Grit must be kept off the O-ring that seals a polished stainless push rod, 6.98 mm in diameter, where it leaves an underwater gripper and strokes 12.5 mm at 2.5 mm/s. The part sits in a 9.4 mm bore behind a bronze bush, whose own 7.05 mm bore guides the rod; with the bush's rear face as zero, a second bronze ring closes the bore at 3.2 mm, and the 7 × 1.5 O-ring needs the last 2.0 mm of that. It goes in from the front before the bush is pressed, works in seawater at up to 30 bar and adds to the friction that the jaw drive must overcome; the yearly need is 200.

Low friction on a wet rod, no swelling and no corrosion point to PTFE, turned from rod. A rubber wiper would grip harder and take power from the jaws.

The O-ring's 2.0 mm leaves 1.2 mm, so that is the length, and the rear face becomes the front wall of the O-ring's groove. Turned PTFE holds about ±0.03 mm. With a bore only 0.02 mm tight on the rod and an outside only 0.03 mm loose in the 9.4 mm bore, some rings would not touch the rod and others, stretched by it, would jam in the bore. The rod can also shift 0.035 mm to each side in its bush, and such a ring could follow by 0.015 mm at most. So the bore is 6.90 ± 0.03 mm and the outside 9.20 ± 0.03 mm. The ring is then 0.05 to 0.11 mm tight on the rod, with about 3 N of drag, and has room to centre itself. The gap left round the outside, about 0.07 mm, can let fine grit by.

The front inner edge is left sharp because it does the scraping as the rod draws in. The rear inner edge has a 0.3 mm chamfer. A small chamfer outside at the rear helps the ring into its bore. PTFE creeps, so the light contact will fade with time; how long it keeps sand out has to be tested.

The model, in CadQuery:

```python
"""Rod wiper."""

import cadquery as cq

EDGE = 0.3
ROD_FIT_D = 6.98
WIPER_L = 1.2
GLAND_D = 9.4

# scrapes with its sharp front edge; both diameters ±0.03, tight on the rod and free to follow it
wiper = (
    cq.Workplane("XY")
    .circle((GLAND_D - 0.2) / 2)
    .circle((ROD_FIT_D - 0.08) / 2)
    .extrude(WIPER_L)
    .faces(">Z")
    .edges(cq.selectors.RadiusNthSelector(0))
    .chamfer(EDGE)
    .faces(">Z")
    .edges(cq.selectors.RadiusNthSelector(-1))
    .chamfer(0.15)
)

result = wiper
```
